If the hollow screw of this actuator cracks through, a second member inside it must still hold 25 kN in tension. You are designing that member, 40 a year.

It runs down the screw's bore, which is 12.5 mm at its narrowest. Measure from the tail washer's outer face, positive toward the tail. At the front, the rod end has an M12 × 1.25 hole that starts in the drill point of a wider one; its full thread runs from -488 to -499. At the tail, a standard M12 × 1.25 nut, 10.8 mm high, tightens against the washer. There is 130 mm of free length behind the washer.

The fitter reaches only the tail end, and the rod must not turn while the nut is tightened. The bore is dry but sees -55 to +70 °C.

The narrow bore decides the diameter: a plain 12 mm shank passes with 0.25 mm a side, and the same bar takes M12 × 1.25 at both ends. The thread's stress area is 92 mm², so 25 kN gives 271 MPa. Toughened 42CrMo4 carries that with ample margin and needs no treatment after threading.

The rod is 519 mm long. Its front end goes 10 mm into the rod end's full thread, five sixths of a diameter and 0.8 mm less than the nut is high, and stops 1 mm short of the full thread's end. With half of the pitch cylinder taken in shear, 176 mm², 25 kN gives 142 MPa there, which the toughened rod carries too. At the tail it stands 21 mm out of the washer, about 10 mm more than the nut needs.

I use that extra length for two flats, 9 mm apart and 7 mm long. A spanner on them stops the rod from turning as the nut is tightened, and they begin 3 mm behind the nut, so both tools fit.

The rod is cut from bar and threaded at each end; only the flats need a mill.

CAD program (FreeCAD, mm):

```python
"""Tie rod. Z runs along it toward the tail; the tail washer's outer face is at Z = 209."""

import FreeCAD as App
import Part
from FreeCAD import Vector

INNER_STROKE = 290
INNER_NUT_END = -118.8
DOG_GAP = 0.5
REAR_DOG_HEIGHT = 5.3
REAR_DOG_ROOM = REAR_DOG_HEIGHT + DOG_GAP
INNER_STOP_FACE = INNER_NUT_END + REAR_DOG_ROOM + INNER_STROKE
INNER_STOP_END = INNER_STOP_FACE + 26
TIE_ROD_D, TIE_ROD_START, TIE_ROD_END = 12, -289, INNER_STOP_END + 27
TIE_ROD_EDGE = 0.5
TIE_ROD_FLATS, TIE_ROD_FLATS_FROM = 9, INNER_STOP_END + 20


def flats(across, low, high):
    """What two flats, on +X and -X, take from a round piece."""
    return [Part.makeBox(across, 2 * across, high - low, Vector(x, -across, low)) for x in (across / 2, -1.5 * across)]


def turned_piece(d, start, end, edge, cuts):
    """A turned piece, less the features that are cut into it afterwards."""
    piece = Part.makeCylinder(d / 2, end - start, Vector(0, 0, start))
    rims = [e for e in piece.Edges if isinstance(e.Curve, Part.Circle)]
    piece = piece.makeChamfer(edge, rims)
    return piece.cut(cuts).removeSplitter()


result = turned_piece(TIE_ROD_D, TIE_ROD_START, TIE_ROD_END, TIE_ROD_EDGE, flats(TIE_ROD_FLATS, TIE_ROD_FLATS_FROM, TIE_ROD_END))
Part.show(result)
```
